Datum: filter centre; y up.
- Presses one side of a HEPA filter, 610 x 610 x 70 mm, onto its seat. Two bars hold a filter.
- The filter's frame is 20 mm wide at its face.
- M8 studs at x ±295, y -312 and +324, just above and below the filter. A 14 mm sleeve on each stud stops the bar level with the filter's face.
- The filter rests on the lower sleeves and must be kept central sideways within 3 mm.
- Gasket force per filter: 1.55 kN.
- Fitted by hand through an opening 626 mm wide and 1,022 mm high.
- Clean, filtered air; no flaking surface.
- 1,600 a year; the same part must fit left and right.

The bar is a Z section of 1.5 mm sheet, 700 mm long, and each flange has a job. The outer one turns back 15 mm along the filter's side with 2.5 mm of play and centres it. The inner one stands up 15 mm and stiffens the bar between its studs.

The studs are not symmetrical about the filter: their middle lies 6 mm high. The bar's holes are symmetrical about its own middle, so one part serves both sides, turned round for the other; round holes would do for that, with the bar sitting 6 mm high. Slots of 9 x 26 mm, 636 mm apart, allow 9 mm either way, so the bar can also be centred on the filter, and studs welded a little off their pitch still go in.

Stainless 304 stands in the cleaned air without paint that the nuts would scrape off. The bar is laser-cut, folded and passivated.

The part in build123d (millimetres):

```python
"""Clamp bar, as it lies on the filter's right side: y up from the filter's middle, x = 0 on the line of the studs (295 right of the filter's centre), z = 0 on the filter's face."""

from build123d import *

STOUT = 1.5
CLEAR = {3: 3.4, 4: 4.5, 5: 5.5, 6: 6.6, 8: 9, 10: 12}  # clearance holes


def grid(xs, ys):
    return [(x, y) for x in xs for y in ys]


def row(pitch, count, middle=0):
    return [middle + pitch * (k - (count - 1) / 2) for k in range(count)]


HEPA = 610
HEPA_RIM = 20
BAR_L, BAR_W, BAR_H, BAR_HOOK = 700, 30, 15, HEPA_RIM / 2 + 2.5  # clamp bar
FILTER_SLEEVE_D = 14
FILTER_HEADROOM = 12  # under the upper sleeves
BAR_STUDS = row(HEPA + FILTER_SLEEVE_D + FILTER_HEADROOM, 2, FILTER_HEADROOM / 2)
BAR_SLOT, BAR_SLOTS = (CLEAR[8], 26), grid([0], row(BAR_STUDS[1] - BAR_STUDS[0], 2))


def folded(path, t, radii):
    """The section of a strip that is folded along path, with the metal on its left; radii: inside, one for all corners or one for each."""
    points = [Vector(p) for p in path]
    ways = [(b - a).normalized() for a, b in zip(points, points[1:])]
    lefts = [Vector(-w.Y, w.X) for w in ways]
    far = [p + (a + b) * (t / (1 + a.dot(b))) for p, a, b in zip(points, lefts[:1] + lefts, lefts + lefts[-1:])]
    turns_left = [a.cross(b).Z > 0 for a, b in zip(ways, ways[1:])]
    radii = radii if isinstance(radii, tuple) else [radii] * len(turns_left)
    with BuildSketch() as section:
        with BuildLine():
            FilletPolyline(points, radius=[r + t * left for r, left in zip(radii, turns_left)])
            FilletPolyline(far, radius=[r + t * (not left) for r, left in zip(radii, turns_left)])
            Line(points[0], far[0])
            Line(points[-1], far[-1])
        make_face()
    return section.sketch


def along_y(section, length):
    extrude(Plane.XZ * section, length / 2, both=True)


def slots(size, spots, on=Plane.XY, reach=5):
    """Round-ended slots along the plane's y."""
    with BuildSketch(on) as outline:
        with Locations(*spots):
            SlotOverall(size[1], size[0], rotation=90)
    extrude(outline.sketch, reach, both=True, mode=Mode.SUBTRACT)


with BuildPart() as bar:
    along_y(folded([(-BAR_W / 2, BAR_H), (-BAR_W / 2, 0), (BAR_HOOK, 0), (BAR_HOOK, -BAR_H)], STOUT, STOUT), BAR_L)  # the outer leg centres the filter
    slots(BAR_SLOT, BAR_SLOTS)

result = bar.part
```
